A spraying drone has a pump on each side of its tank. This part hangs the pump under the frame rail and steadies the tank's narrow lower end.

Datum: x from the aircraft's middle, heights down from the rail's underside, lengths along the rail from the pump's middle, in mm.

- The rail has two holes for 4.8 tapping screws at x = 155, ±32 along.
- The tank has a threaded M6 boss with its face at x = 72, 188 down and 12 toward the nose. The tank's wall lies 2 mm behind that face. The boss's screw has a washer 17 across and 3 thick, which spans the plate's slot.
- The moulded tank strays by 1% in size, and must not be strained.
- The pump sits on the outer side, on four rubber buffers with M4 threads, at ±30 along and 122 and 162 down.
- Pump and fittings weigh 0.67 kg. Full thrust with an empty tank, 4 x 330 N on 37 kg, gives 3.6 g and makes that 24 N.
- The tank bulges out 48 toward the tail.
- One part for left and right, 800 a year, in spray.

The plate must carry 24 N, yet give way to a tank that is never quite to size. A long sheet-metal angle does both: 3 mm 5052-H32, laser cut and bent once. One leg lies under the rail, and the other hangs 202 mm down beside the tank. At its foot it springs sideways with a few newtons a millimetre, so an error of 0.7 mm in the tank hardly loads the boss.

Along the rail and in height, the foot has slots of 10 x 14 mm for the M6 screw. These leave 2 and 4 mm of play each way. There are two, 12 mm to either side of the middle, so the same plate turned round fits the other side.

Only 2 mm separates plate and tank wall, so the buffers' screws are countersunk on that face. The plate is 90 mm long, which stays 3 mm clear of the tank's bulge. A window of 40 x 70 mm lies above the pump's screws.

The part in OpenSCAD (millimetres):

```openscad
// Pump plate. The pump's screws are sunk, so that no head faces the tank.
// z = 0 is the rail's middle, 30 above its underside; y = 0 is the pump's middle,
// which lies at PUMP_V along the rail, and +y points to the tail.

$fn = 96;
eps = 0.01;

SIDES = [1, -1];
CLEAR_4 = 4.5;
RAIL_W = 20;
RAIL_H = 60;
RAIL_X = 155;
RAIL_OUT = RAIL_X + RAIL_W / 2;
RAIL_TOP = RAIL_H / 2;
KEEL_X = 70;
BOSS_H = 2;
KEEL_BOLT = [-135, -218];
KEEL_SLOT = [10, 14];
PUMP_V = -123;
PUMP_W = -172;
PUMP_PLATE_T = 3;
PUMP_PLATE_L = 90;
PUMP_PLATE_PITCH = 64;
PUMP_PLATE_X = KEEL_X + BOSS_H + PUMP_PLATE_T / 2;
SINK_D = 9;
PUMP_SCREWS = [for (v = [30, -30], w = [20, -20]) [v, w]];

module rectangle(size, radius) {
    offset(r = radius) offset(delta = -radius) square(size, center = true);
}

// The area right of x and below top, with its upper left corner rounded.
module corner(x, top, radius, end, foot) {
    hull() {
        translate([x + radius, top - radius]) circle(r = radius);
        polygon([[end, top], [end, foot], [x, foot]]);
    }
}

// The section of bent sheet; the inside radius is one thickness.
module strip() {
    t = PUMP_PLATE_T;
    x = PUMP_PLATE_X - t / 2;
    end = RAIL_OUT - 1;
    foot = KEEL_BOLT[1] - KEEL_SLOT[1];
    difference() {
        corner(x, -RAIL_TOP, 2 * t, end, foot);
        corner(x + t, -RAIL_TOP - t, t, end + eps, foot - eps);
    }
}

// Cuts a (y, z) profile through the hanging part of the plate.
module cut_x() {
    translate([PUMP_PLATE_X, 0, 0])
        rotate([90, 0, 90])
            linear_extrude(2 * PUMP_PLATE_T, center = true) children();
}

// Hangs under the rail. Its foot springs to the width of the tank's keel,
// with about 2.5 N a mm, and is bolted to it through a slot.
module pump_plate_blank() {
    difference() {
        rotate([90, 0, 0])
            linear_extrude(PUMP_PLATE_L, center = true) strip();

        cut_x() translate([0, -95]) rectangle([40, 70], 10);

        for (s = SIDES)
            translate([RAIL_X, s * PUMP_PLATE_PITCH / 2, -RAIL_TOP - PUMP_PLATE_T - eps])
                cylinder(d = 5.2, h = PUMP_PLATE_T + 2 * eps);

        for (s = SIDES)  // one for each side of the aircraft
            cut_x()
                translate([s * (KEEL_BOLT[0] - PUMP_V), KEEL_BOLT[1]])
                    rectangle(KEEL_SLOT, 4);
    }
}

// A countersunk hole along +x, from the face at x = 0.
module pump_sink() {
    rotate([0, 90, 0]) {
        translate([0, 0, -eps])
            cylinder(d = CLEAR_4, h = PUMP_PLATE_T + 2 * eps);
        translate([0, 0, -eps])
            cylinder(r1 = SINK_D / 2 + eps, r2 = 0, h = SINK_D / 2 + eps);
    }
}

difference() {
    pump_plate_blank();
    for (p = PUMP_SCREWS)
        translate([PUMP_PLATE_X - PUMP_PLATE_T / 2, p[0], PUMP_W + p[1]])
            pump_sink();
}
```
